On each side of a robot wrist, three spur gears turn in fluid grease and need a lid. One pattern should serve both sides. The datum is the front gear's axis, on the lid's joint plane.
- The joint face runs taut round a 67 mm radius at the datum and a 48 mm radius 130 mm behind it.
- The gears reach 14 mm above the joint. The front one is 58 mm across. The middle one is up to 80 mm across and 66 mm behind; the rear one is 58 mm across and up to 133 mm behind.
- M4 threads, 9 mm deep, under a 1 mm gasket: five at 61.5 mm radius, at 0°, ±52° and ±104°; two at 76 mm behind, ±51 mm; three at 42.5 mm radius round the rear centre, at ±110° and 180°.
- Grease is filled here, through an M10 × 1 plug.
- The wrist enters tight fixtures, so keep it low and without sharp edges.
- 3,000 a year.

Low and smooth is the aim, so the inside follows the gears. The hollow is 15.5 mm deep, 1.5 mm over the gear tops, and the roof above it is 5.5 mm thick. The outside slopes from the joint edge to a smaller flat top at 21 mm, with its edge rounded to slide off fixtures.

A356 in a permanent mould suits 3,000 a year. The sloping sides, inside and out, let the casting leave the mould without a core.

The rim is 11 to 12 mm wide and milled flat. The ten screws sit on seats milled 6.5 mm above the joint, so their heads lie low on the slope and the screws stay short. Seats at 8 mm would be too high: there the slope cuts into seven of them, and the 7 mm heads overhang by up to 1.1 mm. At 6.5 mm the slope stands at 65.2 mm radius and the heads reach 65 mm, so they bear all round. M4 × 16 screws reach 8.5 mm into the threads. At the datum the roof thickens to a 24 mm high boss; the plug's seat is milled into it at 23 mm, which leaves 7.5 mm of thread. The shape is symmetrical about its long axis and fits both sides.

The part in FreeCAD (millimetres):

```python
"""Wrist cover."""

import math
import FreeCAD as App
import Part
from FreeCAD import Vector

STOCK = 3  # sets how far a facing cut reaches; this casting has 1.5 to mill off its joint face
CLEAR = {3: 3.4, 4: 4.5, 5: 5.5, 6: 6.6, 8: 9, 10: 11, 12: 13.5, 16: 18.5}
PLUG_M = 10


def polar(r, angle, about=(0, 0)):
    return about[0] + r * math.cos(math.radians(angle)), about[1] + r * math.sin(math.radians(angle))


def grid(us, vs):
    return [(u, v) for u in us for v in vs]


def inset(circles, by):
    return [(u, v, r - by) for u, v, r in circles]


FORK = [(0, 0, 67), (-130, 0, 48)]
WRIST_COVER_H, WRIST_COVER_RIM, WRIST_COVER_WALL = 21, 11, 5.5
WRIST_COVER_SEAT = 6.5  # low enough that the slope leaves the screws' heads their whole seat
WRIST_DOME, WRIST_DOME_IN = [(0, 0, 52), (-130, 0, 39)], [(0, 0, 47), (-130, 0, 35)]
WRIST_COVER_SCREWS = [*(polar(61.5, a) for a in (0, 52, -52, 104, -104)), *grid((-76,), (-51, 51)), *(polar(42.5, a, FORK[1]) for a in (110, 180, -110))]


def outline(circles, z):
    """The band drawn taut round two circles (u, v, radius), the second on the -x side of the first."""
    a, b = circles
    start = 180 - math.degrees(math.acos((a[2] - b[2]) / (a[0] - b[0])))
    end = 360 - start

    def on(circle, angle):
        return Vector(*polar(circle[2], angle, circle), z)

    return Part.Wire([
        Part.LineSegment(on(a, start), on(b, start)).toShape(),
        Part.Arc(on(b, start), on(b, 180), on(b, end)).toShape(),
        Part.LineSegment(on(b, end), on(a, end)).toShape(),
        Part.Arc(on(a, end), on(a, 0), on(a, start)).toShape(),
    ])


def round_top(shape, z, radius):
    """Fillet all the edges that lie at height z."""
    return shape.makeFillet(radius, [e for e in shape.Edges if abs(e.CenterOfMass.z - z) < 0.01])


def wrist_cover_skin():
    sections = ((-1.5, FORK), (5, inset(FORK, 0.4)), (WRIST_COVER_H, WRIST_DOME))
    skin = Part.makeLoft([outline(circles, z) for z, circles in sections], True, True)
    skin = round_top(skin, WRIST_COVER_H, 16)
    pad = Part.makeCone(15, 11, 4, Vector(0, 0, WRIST_COVER_H - 1))
    pad = round_top(pad, WRIST_COVER_H + 3, 1)
    return skin.fuse(pad).cut(wrist_cover_hollow())


def wrist_cover_hollow():
    roof = WRIST_COVER_H - WRIST_COVER_WALL
    hollow = Part.makeLoft([outline(inset(FORK, WRIST_COVER_RIM), -1.5), outline(WRIST_DOME_IN, roof)], True, False)
    return round_top(hollow, roof, 3)


casting = wrist_cover_skin()

# Faces first, then bores and pockets, then holes.
joint_face = Part.Face(outline(inset(FORK, -2), 0)).extrude(Vector(0, 0, -(STOCK + 3)))
casting = casting.cut(joint_face)

pockets = [Part.makeCylinder(8 / 2, WRIST_COVER_H - WRIST_COVER_SEAT, Vector(x, y, WRIST_COVER_SEAT))
           for x, y in WRIST_COVER_SCREWS]
pockets.append(Part.makeCylinder(18 / 2, 3, Vector(0, 0, WRIST_COVER_H + 2)))
casting = casting.cut(pockets)

holes = [Part.makeCylinder(CLEAR[4] / 2, 9, Vector(x, y, WRIST_COVER_SEAT - 9))
         for x, y in WRIST_COVER_SCREWS]
holes.append(Part.makeCylinder(PLUG_M / 2, 11.5, Vector(0, 0, WRIST_COVER_H + 2 - 11.5)))
casting = casting.cut(holes)

result = casting
Part.show(result)
```
